- Closes the front end and the top of a robot's hollow forearm, and carries the hand.
- Datum: the forearm's lower front corner, in its middle plane.
- Two flat side sheets, 40 mm apart, end in a vertical front edge 73 mm high. From its top their edge runs back and up to a point 40 behind the datum and 96 above it, where the arm's rim begins.
- The rim, 0.91 mm thick, also forms the forearm's underside. It rises 30 degrees to the rear from the datum.
- All these sheets are welded to this piece; the arm is closed all round.
- The hand's flat back has four 3.2 mm rivets, 10 mm to each side, at heights 23.4 and 47.4.
- 75 N sideways on the hand, 40 mm ahead of the front.
- Ten a year, visible and touched.

The hand pries at its rivets: 75 × 0.040 = 3 N m, or 3 / 0.020 = 150 N on the two rivets of one side. The front face must not flex under that, so I make the piece of 1.9 mm sheet. It is about nine times as stiff in bending as 0.91 mm, and the weld to the thinner sides is still easy in the same alloy.

One strip, 40 mm wide, fits between the side sheets. A single bend of 60 degrees turns it from the upright front to the sloping top, so there is no seam at the corner that people see and touch. The front stops 2.2 mm above the datum, where it stands on the rim's upper face.

Four 3.3 mm holes take the rivets. They are blind rivets, because the closed arm can't be reached from inside. The strip is cut by laser, bent on a brake and tumbled.

The model, in CadQuery:

```python
"""Wrist. The origin is on the shoulder's axis, in the arm's middle plane; the brief's datum lies at y = 95, z = -303.4. The front faces +y, and z is up."""

import math
import cadquery as cq

PLATE = 1.9  # aluminium 5052
BEND = 2.5  # inside radius
CORNER = BEND + PLATE  # outside radius
RIVET_HOLE = 3.3

ARM_R, ARM_W, ELBOW_Z, FOREARM_DIP, WRIST_Y, CROOK_Z = 55, 40, -185, 30, 95, -207
DIP = math.tan(math.radians(FOREARM_DIP))
ELBOW_CORNER = ELBOW_Z - ARM_R * math.tan(math.radians(45 - FOREARM_DIP / 2))
WRIST_LOW, WRIST_TOP = ELBOW_CORNER - (WRIST_Y + ARM_R) * DIP, CROOK_Z - (WRIST_Y - ARM_R) * DIP
HAND_Z = -268
HAND_RIVETS = [(x, HAND_Z + z) for x in (-10, 10) for z in (-12, 12)]

# The bend's sharp corners, outside and inside
outside = (WRIST_Y, WRIST_TOP)
inside = (WRIST_Y - PLATE, WRIST_TOP - PLATE * math.tan(math.radians(45 - FOREARM_DIP / 2)))
dip = math.radians(FOREARM_DIP)

wrist = (
    cq.Workplane("YZ")
    .polyline([
        (WRIST_Y, WRIST_LOW + 2.2),
        outside,
        (ARM_R, CROOK_Z),
        (ARM_R - PLATE * math.sin(dip), CROOK_Z - PLATE * math.cos(dip)),
        inside,
        (WRIST_Y - PLATE, WRIST_LOW + 2.2),
    ])
    .close()
    .extrude(ARM_W / 2, both=True)
    .edges(cq.selectors.NearestToPointSelector((0, *outside)))
    .fillet(CORNER)
    .edges(cq.selectors.NearestToPointSelector((0, *inside)))
    .fillet(BEND)
)

rivet_holes = (
    cq.Workplane("XZ", origin=(0, WRIST_Y, 0))
    .pushPoints(HAND_RIVETS)
    .circle(RIVET_HOLE / 2)
    .extrude(2 * PLATE, both=True)
)

result = wrist.cut(rivet_holes)
```
